This is the core of an ST fibre plug: it holds the ferrule (2.499 mm in diameter, 12.7 mm long, narrowing to 2.2 mm over its last 0.8 mm) with 7.9 mm standing out, stops it turning, and anchors the cord against 50 N. From the body's front face, it enters a 5.6 mm adapter bore with a keyway for a 1.2 mm key; a spring, 4.1 mm inside and 5.3 mm outside, runs from 2.8 to 13.2 mm, where it pushes on a bayonet nut's 0.8 mm flange (3.7 mm bore) that slides 5.3 mm forward to a stop. A 0.5 mm snap washer with a 2.7 mm throat sits at 14.0 mm as the nut's rear stop, a sleeve of 3.6 mm bore starting at 15.2 mm is crimped for 5 mm over 0.05 mm of yarn, a 0.9 mm buffered fibre runs through, and 400,000 bodies are made a year.

Key, shoulders and grooves come out of one zinc die casting, which suits 400,000 a year. Only the ferrule's seat and the fibre passage are machined, in one chucking, and the part is nickel-plated with the seat plugged.

- **Seat:** 2.485 mm, a 0.014 mm press fit, with a lead-in. Its flat floor at 4.8 mm sets the 7.9 mm stand-out. The last 0.5 mm stays at the 2.4 mm pilot size, which the ferrule's narrowed end clears.
- **Head:** 5.4 mm in diameter, with a key 1.2 mm wide; its back face carries the spring.
- **Shank:** 4.0 mm inside the spring, stepping to 3.5 mm at 7.9 mm. That step stops the nut's flange.
- **Washer groove:** 2.9 mm in diameter, so the throat opens 0.2 mm to pass.
- **Tail:** 3.3 mm, with three grooves 0.15 mm deep for the yarn. Its weakest section is 4.8 mm²: 50 / 4.8 ≈ 10 MPa.

CAD program (FreeCAD, mm):

```python
"""ST body."""

import FreeCAD as App
import Part
from FreeCAD import Vector

PLAY = 0.1
RIB_PITCH, RIB_GROOVE, RIB_DEPTH = 1.4, 0.6, 0.15
ST_FERRULE_L = 12.7
ST_FERRULE_OUT = 7.9
HEAD_D, HEAD_L, BOSS_D, BOSS_L = 5.4, 2.8, 3.8, 0.4
ST_KEY_W, ST_KEY_R, ST_KEY_Z = 1.2, 3.3, 1.2
NUT_Z = 2.6
NUT_L = 12.2
RECESS_L = 0.8
NUT_FLANGE_T = 0.8
ST_TRAVEL = 5.3
SHANK_D, JOURNAL_D, GROOVE_D, TAIL_D, TAIL_L = 4.0, 3.5, 2.9, 3.3, 5.5
WASHER_T = 0.5
WASHER_Z = NUT_Z + NUT_L - RECESS_L
ST_SPRING_END = WASHER_Z - NUT_FLANGE_T
TAIL_Z = WASHER_Z + 1.2
ST_BODY_L = TAIL_Z + TAIL_L
ST_SEAT_D, ST_SEAT_L, ST_SEAT_LEAD = 2.485, ST_FERRULE_L - ST_FERRULE_OUT, 0.15
ST_PILOT_D, ST_REAMED_L = 2.4, ST_SEAT_L - 0.5
ST_PASSAGE_D, TAIL_BORE, TAIL_BORE_L = 1.2, 1.8, 6.5


def revolved(*outline):
    """A round body from the (diameter, z) corners of its section."""
    points = [Vector(d / 2, 0, z) for d, z in outline]
    face = Part.Face(Part.makePolygon(points + points[:1]))
    return face.revolve(Vector(0, 0, 0), Vector(0, 0, 1), 360)


def tube(outer, bore, length, z=0):
    return revolved((bore, z), (outer, z), (outer, z + length), (bore, z + length))


def slab(width, *outline):
    """A body of even width from the (z, y) corners of its side view."""
    points = [Vector(-width / 2, y, z) for z, y in outline]
    face = Part.Face(Part.makePolygon(points + points[:1]))
    return face.extrude(Vector(width, 0, 0))


def rib_grooves(start):
    """Where the three grooves that trap the yarn begin."""
    return [start + (k + 1) * RIB_PITCH - RIB_GROOVE for k in range(3)]


def tail_bore():
    return revolved((0, ST_BODY_L), (TAIL_BORE, ST_BODY_L), (TAIL_BORE - 0.5, ST_BODY_L - TAIL_BORE_L), (0, ST_BODY_L - TAIL_BORE_L))


machined = True

stop = ST_SPRING_END - ST_TRAVEL
part = (
    revolved((0, 0), (BOSS_D - 0.4, 0), (BOSS_D, BOSS_L), (HEAD_D - 0.6, BOSS_L), (HEAD_D, BOSS_L + 0.3), (HEAD_D, HEAD_L), (SHANK_D, HEAD_L), (SHANK_D, stop),
             (JOURNAL_D, stop), (JOURNAL_D, TAIL_Z), (TAIL_D, TAIL_Z), (TAIL_D, ST_BODY_L - 0.3), (TAIL_D - 0.3, ST_BODY_L), (0, ST_BODY_L))
    .fuse(slab(ST_KEY_W, (ST_KEY_Z, 0), (ST_KEY_Z, ST_KEY_R - 0.3), (ST_KEY_Z + 0.3, ST_KEY_R), (HEAD_L, ST_KEY_R), (HEAD_L, 0)))
    .cut(tube(JOURNAL_D, GROOVE_D, WASHER_T + 1.5 * PLAY, WASHER_Z - 1.5 * PLAY))
)
for z in rib_grooves(TAIL_Z):
    part = part.cut(tube(TAIL_D, TAIL_D - 2 * RIB_DEPTH, RIB_GROOVE, z))
part = part.cut(tail_bore())
if machined:  # Ferrule seat with its lead-in and flat floor, and the passage for the buffered fibre
    part = part.cut(
        revolved((0, 0), (ST_SEAT_D + 2 * ST_SEAT_LEAD, 0), (ST_SEAT_D, ST_SEAT_LEAD), (ST_SEAT_D, ST_REAMED_L), (ST_PILOT_D, ST_REAMED_L), (ST_PILOT_D, ST_SEAT_L),
                 (ST_PASSAGE_D, ST_SEAT_L), (ST_PASSAGE_D, ST_BODY_L), (0, ST_BODY_L))
    )

result = part.removeSplitter()
Part.show(result)
```
